- Guides one of two upright 10 mm rods on which a sprung roller slides under an overhead wire. One design must serve the front and rear rods.
- Datum: the rod's axis; heights count from the robot's base, with the wire at 330 mm.
- Rail: face 12 mm behind the axis, from 420 to 445. M5 screws come through 20 mm either side, at 432.5.
- Bushes: 14 mm outside, 15 long. The front rod needs two, the rear one only the upper.
- Rod head: 16 mm across, 7 high. It stops the slide at 445, after 25 mm of drop.
- Spring: 14 mm across, axis 25 mm in front of the rod, hung from an M4 post at 470; pull up to 58 N.
- A 10 mm wide cam, centred 11.5 mm to the side, pushes on the front block at 368.
- An earth lead's M3 screw, at 385, rail side, 9 mm off the axis.
- Load: a 5 mm step on the wire pushes the free-turning roller with 95 N along the wire and 116 N down. Both act at its axle, at 303, 14 mm to the side.
- Rain. 40 a year.

The 95 N acts well below the block, so the bushes must stand far apart. At 368 to 383 and 430 to 445 their centres are 62 mm apart, and the lower one carries (95 × 134.5 + 116 × 14) / 62 = 232 N. Over 10 × 15 mm that is 1.5 MPa, easy for bronze.

The block is milled from 6061-T6. One 14 mm bore runs from the foot to 445 and is reamed in one pass, so both bushes line up. Above it a 19 mm counterbore clears the rod's head, which lands on the step. Without a drain, this counterbore is a cup 37 mm deep that holds rain over the front rod's upper bush, and ice in it blocks the slide's drop. So a 4 mm drain hole is drilled from the front face into the counterbore at 446.5. It cuts 0.5 mm into the rim of the step, so that the counterbore empties to the bottom.

The body is 26 mm wide and ends 17 mm in front of the axis, 1 mm short of the spring. Ears 10 mm thick spread it to 56 mm at the rail for the M5 screws. They also carry two plain 5.5 mm holes above the rail.

The earth screw's hole is repeated on both sides of the axis, so the same block fits either end of the robot.

CAD program (CadQuery, mm):

```python
"""Guide block."""

import cadquery as cq

ENDS = (1, -1)
PITCH = {3: 0.5, 4: 0.7, 5: 0.8, 6: 1, 8: 1.25, 16: 1.5}
CLEAR = {3: 3.4, 4: 4.5, 5: 5.5, 6: 6.6, 8: 9}
LEAD_IN = 0.5
RAIL_W = 20
RAIL_H = 25
RAIL_Y = 85
RAIL_TOP = 445
RAIL_IN = RAIL_Y - RAIL_W / 2
RAIL_Z, RAIL_UNDER = RAIL_TOP - RAIL_H / 2, RAIL_TOP - RAIL_H
ROD_Y = 63
ROD_L = 120
PINCH_DROP = 25
GUIDE_W, GUIDE_IN, GUIDE_TOP, GUIDE_FOOT, GUIDE_SCREW = 26, 46, 482, 368, 20
EAR_W, EAR_T, EAR_TOP, EAR_HOLE_Z = 56, 10, 464, 455
BUSH_D = 14
HEAD_BORE = 19
SLIDER_TOP = 350
BOND_X = 9
BOND_HIGH = 385
SPRING_HIGH = 470


def tapped(d, depth):
    """A blind thread, its core drilled three pitches deeper."""
    core, deep = d - PITCH[d], depth + 3 * PITCH[d]
    return (
        cq.Workplane("XY")
        .polyline([
            (0, 0),
            (d / 2, 0),
            (d / 2, -depth),
            (core / 2, -depth),
            (core / 2, -deep),
            (0, -deep - 0.3 * core),
        ])
        .close()
        .revolve(360, (0, 0), (0, 1))
    )


BUSH_TOP = SLIDER_TOP + ROD_L - PINCH_DROP

back = RAIL_IN - ROD_Y
front = GUIDE_IN - ROD_Y

body = (
    cq.Workplane("XY", origin=(0, (front + back) / 2, GUIDE_FOOT))
    .rect(GUIDE_W, back - front)
    .extrude(GUIDE_TOP - GUIDE_FOOT)
)

ear = [
    (GUIDE_W / 2, GUIDE_FOOT),
    (GUIDE_W / 2, RAIL_UNDER),
    (EAR_W / 2, RAIL_UNDER),
    (EAR_W / 2, EAR_TOP),
    (GUIDE_W / 2, EAR_TOP),
    (GUIDE_W / 2, GUIDE_TOP),
]
ears = (
    cq.Workplane("XZ", origin=(0, back, 0))
    .polyline(ear + [(-x, z) for x, z in ear[::-1]])
    .close()
    .extrude(EAR_T)
)
inner = cq.selectors.BoxSelector(
    (-GUIDE_W / 2 - 1, back - EAR_T, RAIL_UNDER - 1),
    (GUIDE_W / 2 + 1, back, EAR_TOP + 1),
)
ears = ears.edges("|Y").edges(inner).fillet(6)
ears = ears.edges("|Y").edges(">X or <X").edges("<Z").fillet(4)
ears = ears.edges("|Y").edges(">X or <X").edges(">Z").fillet(8)

part = (
    body.union(ears)
    .faces(">Z")
    .workplane(origin=(0, 0, 0))
    .cboreHole(BUSH_D, HEAD_BORE, GUIDE_TOP - BUSH_TOP)
)
# the fitting bore's lead-in
part = part.faces("<Z").edges("%CIRCLE").chamfer(LEAD_IN)

face = cq.Workplane("XZ", origin=(0, front, 0))
part = part.cut(face.moveTo(0, SPRING_HIGH).circle(4 / 2).extrude(front))
# drains the counterbore, from 0.5 below its step
part = part.cut(face.moveTo(0, BUSH_TOP + 1.5).circle(4 / 2).extrude(front + HEAD_BORE / 2 - 1))

for e in ENDS:
    part = part.cut(tapped(3, 6.5).translate((e * BOND_X, back, BOND_HIGH)))

for d, z in ((5, RAIL_Z), (CLEAR[5], EAR_HOLE_Z)):
    part = part.cut(
        cq.Workplane("XZ")
        .pushPoints([(e * GUIDE_SCREW, z) for e in ENDS])
        .circle(d / 2)
        .extrude(2 * EAR_T, both=True)
    )

result = part
```
